In a robot joint, one part ties reducer, motor and housing together and keeps them on one axis. Heights count from the reducer's back face. The reducer has a pilot bore of 114, 2.5 deep, and twelve M5 screws on a 132 circle. A bearing 40 × 52 × 7 sits from 4 to 11, held by a plate with four M3 on a 60 circle. The stator, 94 outside, has its steel stack from 23 to 49 and 7 mm of winding at each end. The housing's mouth is 147 wide; its shoulder meets the part at 14 with six M6 and a 6 mm dowel on a 131 circle, and narrows to 114 beyond. A ring closes the motor at 62 with three M4 on a 103 circle. Peak torque between reducer and housing is 484 N m, and the motor runs hot. Eighty a year.

The shape is a flange with a cup behind it, turned from 6061. Aluminium carries the motor's heat to the housing and keeps the joint light.

The flange is 14 thick and fits the mouth at 146.95. Torque comes in through the M5 ring and leaves by the shoulder: six M6 at about 9 kN each hold 6 × 9,000 × 0.15 × 0.0655 = 530 N m by friction, and the dowel backs them.

The cup is 112 outside, 1 mm clear of the housing, with a 9 mm wall. The stator is shrunk in with 0.08 mm. Aluminium grows more than the steel stack, about 0.05 mm over 50 K, so some grip remains; a set screw through the wall secures it.

The bearing's seat is 0.1 mm shallower than the bearing, so that its plate really clamps. The remaining holes are drilled and tapped from both ends.

CAD program (build123d, mm):

```python
"""Carrier 32. z counts from the joint's output face; the reducer's back face, from which the brief counts, lies at z = 56."""

import math
from dataclasses import dataclass
from build123d import *

FORK_X = 62
IDLER = (100, 116, 8)
LEAD = 0.5
SPIGOT = 2.5
RECESS = 3
SLIP = 0.05
SHRINK = 0.08
SEAT = 0.012
SHAFT_SEAL_W = 4
RETAINER_T = 3
NIP = 0.1
TUBE_FLOAT = 1.5  # room for the wave spring behind a centre tube's bearing, which slides 1.2 back and 3 forward
FLAT = 0.5
HOOP_SPARE, TAIL_ROOT = 1, 3  # a barrel is a thin shell. A hoop reaches a screw's diameter and so much more beside each row of saddle screws, and a ring begins so far before the tail
WEB = 3
CUP_WALL, CUP_FOOT, CUP_FLUTE, CUP_RIB = 2.5, 1, 16, 16  # on the joints smaller than size 32, carrier and brake ring are fluted between their screws: the wall and the foot left, the flutes' width, and how many degrees from a screw they end
PLATE_T = 3
SINK = {2.5: 5, 3: 6.2, 4: 8, 5: 9.5, 6: 11, 8: 14.5, 10: 18}
DOWELS = {3: (10, 6), 4: (10, 6), 5: (12, 6), 6: (16, 8)}  # ISO 2338: length, and how deep it is pressed in
LENGTHS = (5, 6, 8, 10, 12, 14, 16, 20, 22, 25, 30, 35, 40, 45, 50)
PITCH = {2.5: 0.45, 3: 0.5, 4: 0.7, 5: 0.8, 6: 1, 8: 1.25, 10: 1.5, 12: 1.75}


@dataclass(frozen=True)
class Core:
    """The motor end of a joint. Heights run from the output face toward the cap."""

    name: str
    face_z: float  # front and back of the output flange
    flange_z: float
    carrier_z: float  # where the reducer meets the carrier
    carrier_t: float
    cup_d: float
    stator: tuple  # outside, bore, stack
    rotor_seat: float
    shaft_bore: float
    bearing: tuple  # rotor bearings: name, bore, outside, width
    tube: tuple  # outside, bore
    tube_bearing: tuple
    ring_t: float  # brake ring
    ring_m: float  # thread of its screws
    brake_d: float  # friction brake; none on a pin brake
    pillars: tuple  # lengths: to the first encoder plate, to the second, to the board
    encoder_d: float
    lead_r: float  # where the motor's lead leaves
    seal_d: float  # the wave generator's recess: it leaves 2.4 round the opened retaining ring, for cone and pusher

    @property
    def shoulder_z(self):
        return self.carrier_z + self.carrier_t

    @property
    def bearing_z(self):
        """Front and back of the rotor's fixed bearing."""
        return self.shoulder_z - RETAINER_T - self.bearing[3], self.shoulder_z - RETAINER_T

    @property
    def retainer_r(self):
        """Of the retainer's screws."""
        return self.bearing[2] / 2 + 4

    @property
    def stack_z(self):
        return self.shoulder_z + 9

    @property
    def cup_z(self):
        return self.stack_z + self.stator[2] + 13

    @property
    def ring_z(self):
        return self.cup_z + self.ring_t

    @property
    def wall_r(self):
        return (self.cup_d + self.stator[0]) / 4

    @property
    def set_screw(self):
        """Its length, and where its head lies when its tip bears on the stator."""
        length = min(8, (self.cup_d - self.stator[0]) // 2)
        return length, Rot(0, 0, STATOR_SCREW) * Pos(self.stator[0] / 2 + length, 0, self.stack_z + self.stator[2] / 2) * Rot(0, 90, 0)

    @property
    def generator_z(self):
        """The wave generator's front, and the floor of its recess for seal and retaining ring."""
        return self.flange_z + 7, self.flange_z + 14

    @property
    def hub_z(self):
        """Where the brake's hub begins and ends."""
        return self.cup_z - RECESS + self.bearing[3], track_z(self, 0) - TRACK_PLAY

    @property
    def flats(self):
        """For wave generator and friction brake: distance from the axis, from and to."""
        b = self.bearing[1]
        return [((b - 2) / 2 - FLAT, self.generator_z[0] + SHAFT_SEAL_W, self.bearing_z[0])] + [((b - 1) / 2 - FLAT, *self.hub_z)] * bool(self.brake_d)

    @property
    def plate_z(self):
        return self.ring_z + self.pillars[0], self.ring_z + self.pillars[0] + PLATE_T + self.pillars[1]

    @property
    def end_z(self):
        return self.plate_z[1] + PLATE_T

    @property
    def end_t(self):
        return self.tube_bearing[3] + TUBE_FLOAT + 1.5

    @property
    def board_z(self):
        return self.end_z + self.end_t + self.pillars[2]


@dataclass(frozen=True)
class Size:
    """One size of joint. Angles run from the side port."""

    name: str
    core: Core
    d: float  # barrel
    length: float
    port_z: float
    mouth: float
    pilot: float  # spigot of the output face
    bolts: tuple  # output face and port: count, thread, radius
    dowel: float
    fixed: tuple  # reducer's fixed ring: outside, screw circle, thread, pilot in its back
    output: tuple  # reducer's output ring: outside, screw circle, thread, how far it stands out
    ties: tuple  # barrel to carrier: thread, radius, angles, grip; a dowel on their circle takes the torque
    saddle: tuple  # saddle screws: thread, length, offset across, offsets along
    saddle_dowel: tuple  # offset across, offset along
    loom: tuple  # cable way in the barrel's wall: radius, angle, how far its slot runs from the port
    tail: tuple  # spigot at the cap's end: diameter, length
    shell: tuple  # the barrel behind its shoulder: wall, and the bore of the tail's ring
    flutes: tuple  # milled through ring and hoops, down to the ties' seat: width, and from and to which angle each runs
    cap: tuple = ()  # straight part, chamfer, dome, radius and angles of its screws, their pillars' length
    mount: tuple = ()  # mounting ring: bore, thickness
    cones: tuple = ()  # its cone-point screws: thread, length, height, angles

    @property
    def tooth_d(self):
        """A strain wave gear's size is its pitch diameter in tenths of an inch."""
        return round(2.54 * int(self.name), 1)

    @property
    def gland_z(self):
        """The middle of the output's lip seal."""
        return 3.5 if self.mount else self.core.flange_z / 2

    @property
    def bolt_angles(self):
        return spaced(self.bolts[0], 180 / self.bolts[0])

    @property
    def tie_dowel(self):
        """Its diameter, and its place on the carrier's shoulder."""
        return max(self.ties[0], 4), Pos(-self.ties[1], 0, self.core.shoulder_z)

    @property
    def fixed_screw(self):
        """Length of the screws through the reducer's fixed ring."""
        grip = self.core.carrier_z - self.core.flange_z - self.output[3]
        return min(length for length in LENGTHS if length >= grip + 1.5 * self.fixed[2])

    @property
    def flute_r(self):
        """How far out the flutes reach: they clear the heads of the ties."""
        return self.ties[1] + SINK[self.ties[0]] / 2

    @property
    def reliefs(self):
        """Where the barrel is turned out to its wall, between its hoops and behind them: diameter, from and to."""
        rows, hoop, d = [self.port_z + along for along in self.saddle[3]], self.saddle[0] + HOOP_SPARE, self.d - 2 * self.shell[0]
        between = [(d, low + hoop, high - hoop) for low, high in zip(rows, rows[1:]) if high - low > 3 * hoop]
        return between + [(d, rows[-1] + hoop, self.length - TAIL_ROOT)]

    @property
    def bite(self):
        return min(2 * self.bolts[1], 8)

    def spot(self, across, m):
        """How high above the barrel's axis a spot face lies that is just whole."""
        return math.floor(math.sqrt((self.d / 2) ** 2 - (abs(across) + (m + 3) / 2) ** 2) - 0.2)


C32 = Core("32", 2, 14, 56, 14, 112, (94, 61, 26), 48, 34, ("6808", 40, 52, 7), (32, 24), ("6806", 30, 42, 7), 10, 4, 90, (35, 15, 8), 60, 42.5, 47)
C25 = Core("25", 2, 13, 47, 12, 92, (76, 51, 26), 41, 29, ("6807", 35, 47, 7), (27, 20), ("6805", 25, 37, 7), 10, 4, 74, (35, 15, 8), 60, 33.5, 42)
C20 = Core("20", -SPIGOT, 11, 36, 10, 70, (58, 39, 16), 30, 20, ("6805", 25, 37, 7), (18, 15), ("6803", 17, 26, 5), 8, 3, 0, (18, 14, 6), 52, 24.5, 32)  # sizes 20 and 17 share this frame, each with its own winding
J32 = Size("32", C32, 154, 171, 85, 147, 122, (12, 5, 67), 4, (142, 132, 5, 114), (110, 100, 5, 15), (6, 65.5, (60, 90, 150), 10), (6, 20, 34, (-8, 7, 22)), (-14, 24), (65, 14, 42), (148, 7), (5, 130), (20, ((48, 106), (134, 226), (254, 312))), (54, 18, 7, 68, (0, 120, 240), 40), (118, 17), (8, 16, 10, (0, 30, 60, 120, 150, 180, 210, 240, 300, 330)))
J25 = Size("25", C25, 128, 152, 83, 121, 98, (16, 4, 55), 3, (110, 102, 4, 88), (85, 77, 4, 11), (5, 53.5, (67.5, 90, 127.5), 8), (6, 20, 30, (-16, 16)), (-14, 16), (53, 16, 32), (122, 7), (2.5, 106), (20, ((55, 136), (164, 305))), (52, 16, 5, 56, (150, 330), 40), (94, 15), (6, 12, 9, (0, 22.5, 67.5, 112.5, 157.5, 180, 202.5, 247.5, 292.5, 337.5)))
J20 = Size("20", C20, 104, 2 * FORK_X, FORK_X, 98, 72, (16, 3, 45), 3, (90, 84, 3, 70), (70, 62, 3, 10), (4, 44, (67.5, 90, 112.5, 157.5), 6), (4, 14, 25, (-9, 13)), (-13, 13), (42.5, 0, 26), (IDLER[0] + SEAT, IDLER[2] + 1), (2, 96), (20, ((56, 304),)))
RING_ANGLES = (0, 120, 240)
FIXED_SCREWS, RETAINER_SCREWS, STATOR_SCREW = range(15, 360, 30), (0, 90, 180, 270), 300
CUP_SCREWS = (*RING_ANGLES, STATOR_SCREW)
GROOVED_CARRIERS = (J25, J20)
READER_T, TRACK_T, TRACK_GAP, TRACK_PLAY = 4.5, 6, 0.5, 0.5  # encoders; a magnet ring slides until a feeler gives its gap, and a set screw holds it
DOWN = (Align.CENTER, Align.CENTER, Align.MAX)
FLIP = Rot(180, 0, 0)


def polar(r, angle):
    return r * math.cos(math.radians(angle)), r * math.sin(math.radians(angle))


def spaced(count, start=0):
    return [start + 360 * k / count for k in range(count)]


def both(angles):
    return [way * a for a in angles for way in (1, -1)]


def circle(r, angles, z=0):
    return [Pos(*polar(r, a), z) for a in angles]


def under(places):
    """The same places, for holes that are drilled from below."""
    return [place * FLIP for place in places]


def half_section(corners):
    """The sketch to revolve, from (diameter, height) corners; a third number chamfers that corner."""
    with BuildSketch(Plane.XZ) as sketch:
        with BuildLine():
            Polyline([(c[0] / 2, c[1]) for c in corners], close=True)
        make_face()
        for d, z, size in (c for c in corners if len(c) == 3):
            chamfer(sketch.vertices().sort_by_distance((d / 2, z, 0))[0], size)
    return sketch.sketch


def bores(places, d, depth):
    """A cutter for plain holes that go down from each place."""
    with BuildPart() as cutter:
        with Locations(places):
            Cylinder(d / 2, depth, align=DOWN)
    return cutter.part


def tapped(places, m, bite):
    """A cutter for blind tapped holes that take a screw so far."""
    return bores(places, m, math.ceil(2 * (bite + 3.1 * PITCH[m])) / 2)


def dowel_holes(places, d, play=0):
    """A cutter for reamed blind holes: without play for the end that is pressed in, with play for the other."""
    return bores(places, d + play, DOWELS[d][1] + 1)


def arc_slots(r, width, spans):
    """Round-ended slots along a circle, each from one angle to another."""
    with BuildSketch() as slots:
        for start, end in spans:
            SlotArc(CenterArc((0, 0), r, start, end - start, mode=Mode.PRIVATE), width)
    return slots.sketch


def ring_groove(inner, outer, floor, mouth):
    """A cutter for a groove in a face, between two diameters."""
    return make_ring(inner, outer, abs(mouth - floor), min(floor, mouth))


def track_z(c, k):
    """Where an encoder's magnet ring begins."""
    return c.plate_z[k] - READER_T - TRACK_GAP - TRACK_T


def cup_flutes(c, screws):
    """Round a carrier's cup or a brake ring, with a rib left at each of those angles: radius of their middle, their width, and their spans."""
    ribs = sorted([*screws, 360])
    return (c.stator[0] + CUP_FLUTE) / 2 + CUP_WALL, CUP_FLUTE, [(a + CUP_RIB, b - CUP_RIB) for a, b in zip(ribs, ribs[1:])]


def carrier_groove(s):
    """In the face toward the reducer, between the retainer's screws and the pilot: diameters, floor and mouth."""
    c = s.core
    return 2 * (c.retainer_r + WEB), s.fixed[3] - 2 * CUP_WALL, c.bearing_z[1] - WEB, c.carrier_z - 2


def carrier_section(s):
    c, bearing_d, lip, floor = s.core, s.core.bearing[2] - SEAT, s.core.bearing_z[0], s.core.bearing_z[1] - NIP
    pilot, d, stator, z = s.fixed[3] - SLIP, s.mouth - SLIP, c.stator[0] - SHRINK, c.carrier_z
    outside = [(pilot, z - 2, LEAD), (pilot, z), (d, z, LEAD), (d, c.shoulder_z, LEAD), (c.cup_d, c.shoulder_z), (c.cup_d, c.cup_z, LEAD)]
    inside = [(stator, c.cup_z, LEAD), (stator, c.stack_z), (stator - 3, c.stack_z), (stator - 3, floor), (bearing_d, floor, LEAD), (bearing_d, lip), (bearing_d - 4, lip), (bearing_d - 4, z - 2, LEAD)]
    return half_section(outside + inside)


def revolved(corners):
    with BuildPart() as part:
        revolve(half_section(corners), Axis.Z)
    return part.part


def make_ring(bore, d, height, z=0, edge=()):
    return revolved([(bore, z, *edge), (d, z, *edge), (d, z + height, *edge), (bore, z + height, *edge)])


def reducer_levels(s):
    """Front of the fixed ring, and back of the output ring."""
    c = s.core
    return c.flange_z + s.output[3], c.flange_z + round(0.7 * (c.carrier_z - c.flange_z))


s = J32

c, floor, z = s.core, s.core.bearing_z[1] - NIP, s.core.carrier_z
with BuildPart() as carrier:
    revolve(carrier_section(s), Axis.Z)
    if s is not J32:
        extrude(Plane.XY.offset(c.shoulder_z + CUP_FOOT) * arc_slots(*cup_flutes(c, CUP_SCREWS)), amount=c.cup_z, mode=Mode.SUBTRACT)
    if s in GROOVED_CARRIERS:
        add(ring_groove(*carrier_groove(s)), mode=Mode.SUBTRACT)
    add(tapped(under(circle(s.fixed[1] / 2, FIXED_SCREWS, z)), s.fixed[2], s.fixed_screw - (z - reducer_levels(s)[0])), mode=Mode.SUBTRACT)
    add(bores(circle(s.ties[1], both(s.ties[2]), c.shoulder_z), s.ties[0], c.carrier_t), mode=Mode.SUBTRACT)
    add(dowel_holes([s.tie_dowel[1]], s.tie_dowel[0]), mode=Mode.SUBTRACT)
    add(tapped(circle(c.wall_r, RING_ANGLES, c.cup_z), c.ring_m, 6), mode=Mode.SUBTRACT)
    add(bores([c.set_screw[1] * Pos(0, 0, 2)], 4, c.set_screw[0] + 4), mode=Mode.SUBTRACT)
    add(bores(circle(c.retainer_r, RETAINER_SCREWS, floor), 3, floor - z + 2), mode=Mode.SUBTRACT)

result = carrier.part
```
